- Carries the elbow drive of a humanoid robot's right arm below the upper-arm yaw drive.
- Datum: centre of the yaw drive's output face, which looks down. x points toward the body, y backward.
- Yaw output: 16 mm pilot recess, six M4 on 27 mm (one on x), 3 mm dowel at y = 13.5. Leads come through its centre. It turns ±90°; two fixed M4 screw heads at x = −23.4, y = ±13.5, 7 mm across and reaching 3 mm below the datum, stop the bracket's plate about 4° later.
- Elbow drive: axis along x, 109 mm down, at y = −8. Body 62 mm in diameter; mounting shoulder at x = 25.5 with a 46 mm neck and six M3 on 54 mm. The forearm's plate turns beyond x = 32.5, the edge of its printed cover beyond x = 31.8.
- An elbow cover screws on at x = 19, with two M3 at y = ±8, 65 mm down.
- The upper-arm cover leaves a 35 mm radius round the yaw axis, down to 75 mm.
- Loads: 43 N m from either drive; 120 N sideways at the hand, 430 mm down.
- Dry surroundings; 50 a year.

The sideways pull is the hard case, because it bends the connecting leg across its thickness. I mill the bracket in one piece from 7075, anodised: a 6 mm plate under the yaw output, a leg on the body side and a ring round the elbow drive's neck.

The leg starts 8 mm thick and 38 mm wide. Lower down it must reach out to the ring at x = 31.5, and there a 38 mm width would strike the upper-arm cover, so it narrows to 28 mm. Its corner then lies at √(31.5² + 14²) = 34.5 mm. The plate beside the leg is stressed most: 120 N × 430 mm on 38 × 6 mm gives 226 MPa, under half of what 7075-T6 yields at. But a sharp inner corner between plate and leg could double this to about 450 MPa, close to yield, so I round it to 1.5 mm. With a radius of a quarter of the plate's thickness, the notch raises the stress only about 1.5 times: 1.5 × 226 = 339 MPa, some two thirds of yield. The radius clears the nearest screw head by 0.5 mm.

Further down, the leg grows to 12.5 mm and keeps this down to a saddle over the drive's body, which leads the bending into the 6 mm ring. The ring ends 1 mm short of the output face and the forearm's plate, but only 0.3 mm short of the forearm's cover, whose edge is filed back if it rubs. A spigot centres the plate, and an 11 mm hole passes the leads. The plate's straight edges, 19 mm either side of the axis, meet the stop heads at 94°.

The model, in FreeCAD:

```python
"""Right elbow bracket, drawn for the left arm and then mirrored. The origin is the shoulder's centre, 135 mm above the brief's datum."""

import math
import FreeCAD as App
import Part
from FreeCAD import Vector

ARM_YAW = -135
ELBOW = -244
ELBOW_X, ELBOW_Y = -32.5, -8                   # the elbow's output face and axis
SMALL_D, SMALL_NECK, SMALL_SHOULDER = 62, 46, 7
SMALL_MOUNT_CIRCLE, SMALL_MOUNT_SCREW = 54, 3
SMALL_OUT_CIRCLE, SMALL_OUT_SCREW, SMALL_PILOT = 27, 4, 16
SPIGOT = 2
DOWEL = 3
GRIP = 3
LEAD = 0.4
FIT = 0.03
CLEAR = {3: 3.4, 4: 4.5}
SUNK = {3: 6}
RIM = 1
X, Y, Z = Vector(1, 0, 0), Vector(0, 1, 0), Vector(0, 0, 1)


def polar(radius, angle, centre=(0, 0)):
    a = math.radians(angle)
    return centre[0] + radius * math.cos(a), centre[1] + radius * math.sin(a)


def pattern(diameter, centre=(0, 0), count=6):
    return [polar(diameter / 2, k * 360 / count, centre) for k in range(count)]


def outline(points):
    """A face from corners (u, v) or (u, v, radius)."""
    path = []
    for k, p in enumerate(points):
        here = Vector(p[0], p[1], 0)
        if len(p) == 2:
            path.append([here])
            continue
        radius = p[2]
        before, after = points[k - 1], points[(k + 1) % len(points)]
        back = (Vector(before[0], before[1], 0) - here).normalize()
        on = (Vector(after[0], after[1], 0) - here).normalize()
        half = back.getAngle(on) / 2
        reach = radius / math.tan(half)
        middle = (back + on).normalize() * (radius / math.sin(half) - radius)
        path.append([here + back * reach, here + middle, here + on * reach])
    return face_along(path)


def belt(circles):
    """A face drawn taut round circles (u, v, radius), given anticlockwise."""
    def normal(a, b):
        return math.degrees(math.atan2(b[1] - a[1], b[0] - a[0]) - math.acos((a[2] - b[2]) / math.dist(a[:2], b[:2])))
    path = []
    for k, c in enumerate(circles):
        start, end = normal(circles[k - 1], c), normal(c, circles[(k + 1) % len(circles)])
        spots = [polar(c[2], start + f * ((end - start) % 360), c) for f in ((0, 0.5, 1) if c[2] else (0,))]
        path.append([Vector(u, v, 0) for u, v in spots])
    return face_along(path)


def face_along(path):
    edges = []
    for k, part in enumerate(path):
        if len(part) == 3:
            edges.append(Part.Arc(*part).toShape())
        edges.append(Part.LineSegment(part[-1], path[(k + 1) % len(path)][0]).toShape())
    return Part.Face(Part.Wire(edges))


def slab(axis, start, end, face):
    """Extrudes a face along an axis, from start to end: (u, v) is (y, z) on X, (x, z) on Y and (x, y) on Z."""
    way, turn = {
        "X": (X, App.Rotation(Vector(1, 1, 1), 120)),
        "Y": (Y, App.Rotation(X, 90)),
        "Z": (Z, App.Rotation()),
    }[axis]
    face.Placement = App.Placement(way * start, turn)
    return face.extrude(way * (end - start))


def holes_x(start, end, diameter, spots):
    """Round holes along X, at spots (y, z)."""
    return [Part.makeCylinder(diameter / 2, end - start, Vector(start, y, z), X) for y, z in spots]


def holes_z(start, end, diameter, spots):
    """Round holes along Z, at spots (x, y)."""
    return [Part.makeCylinder(diameter / 2, end - start, Vector(x, y, start), Z) for x, y in spots]


BLOCK_SCREWS = [(-8, ELBOW + 44), (8, ELBOW + 44)]       # y, z


def make_left_elbow_bracket():
    """The leg keeps its full thickness down to a saddle over the module, which leads the bending into the ring."""
    out, face, jog = ELBOW_X + 1, ELBOW_X + SMALL_SHOULDER, ELBOW + 33
    centre = (ELBOW_Y, ELBOW)
    under = ARM_YAW - 6

    # leg and ring
    bracket = slab("Y", -20, 19, outline([(-27, ARM_YAW), (-27, jog + 22, 6.5), (out, jog + 17), (out, jog - 14), (-19, jog - 14), (-19, ARM_YAW)]))
    bracket = bracket.common(slab("X", out, -19, outline([
        (-19, ARM_YAW), (-19, jog + 45), (-14, jog + 24), (-14, jog, 3.2), (-20, jog - 2), (-20, jog - 14),
        (14, jog - 14), (14, jog + 24), (19, jog + 45), (19, ARM_YAW)])))
    bracket = bracket.fuse(slab("X", out, -19, belt([(ELBOW_Y, ELBOW, SMALL_D / 2 + RIM), (14, jog, 0), (-14, jog, 0)]))).removeSplitter()

    # room for the module
    bracket = bracket.cut(holes_x(face, -19, SMALL_D + 1, [centre])[0])
    bracket = bracket.cut(slab("X", face, -19, outline([(-50, jog), (-50, ELBOW - 40), (50, ELBOW - 40), (50, jog - 14), (-20, jog - 14), (-20, jog)])))

    # plate
    bracket = bracket.fuse(slab("Z", under, ARM_YAW, belt([(0, 0, 19), (-27, 19, 0), (-27, -19, 0)]))).removeSplitter()
    corner = slab("Y", -19, 19, outline([
        (-20, ARM_YAW - 5), (-20, ARM_YAW - 8), (-19, ARM_YAW - 8), (-19, under, 1.5), (-17, under), (-17, ARM_YAW - 5)]))
    bracket = bracket.fuse(corner).removeSplitter()       # rounds the inner corner between plate and leg

    # seat on the arm module's output: spigot, screw holes, dowel hole and cable way
    r = (SMALL_PILOT - FIT) / 2
    spigot = Part.makeCylinder(r, SPIGOT - LEAD, Vector(0, 0, ARM_YAW))
    tip = Part.makeCone(r, r - LEAD, LEAD, Vector(0, 0, ARM_YAW + SPIGOT - LEAD))
    bracket = bracket.fuse(spigot.fuse(tip)).removeSplitter()
    cuts = holes_z(under, ARM_YAW, CLEAR[SMALL_OUT_SCREW], pattern(SMALL_OUT_CIRCLE))
    cuts += holes_z(under, ARM_YAW, DOWEL + 0.1, [(0, SMALL_OUT_CIRCLE / 2)])
    cuts += holes_z(under, ARM_YAW + SPIGOT, SMALL_PILOT - 5, [(0, 0)])

    # pilot bore, with a lead-in, and sunk screw holes of the ring round the elbow module's neck
    neck = Part.makeCylinder(SMALL_NECK / 2, face - LEAD - out, Vector(out, ELBOW_Y, ELBOW), X)
    lead_in = Part.makeCone(SMALL_NECK / 2, SMALL_NECK / 2 + LEAD, LEAD, Vector(face - LEAD, ELBOW_Y, ELBOW), X)
    cuts.append(neck.fuse(lead_in))
    mount = pattern(SMALL_MOUNT_CIRCLE, centre)
    cuts += holes_x(out, face, CLEAR[SMALL_MOUNT_SCREW], mount)
    cuts += holes_x(out, face - GRIP, SUNK[SMALL_MOUNT_SCREW], mount)

    cuts += holes_x(out, -19, 3, BLOCK_SCREWS)
    for tool in cuts:
        bracket = bracket.cut(tool)
    return bracket.removeSplitter()


part = make_left_elbow_bracket()

result = part.mirror(Vector(0, 0, 0), X)
Part.show(result)
```
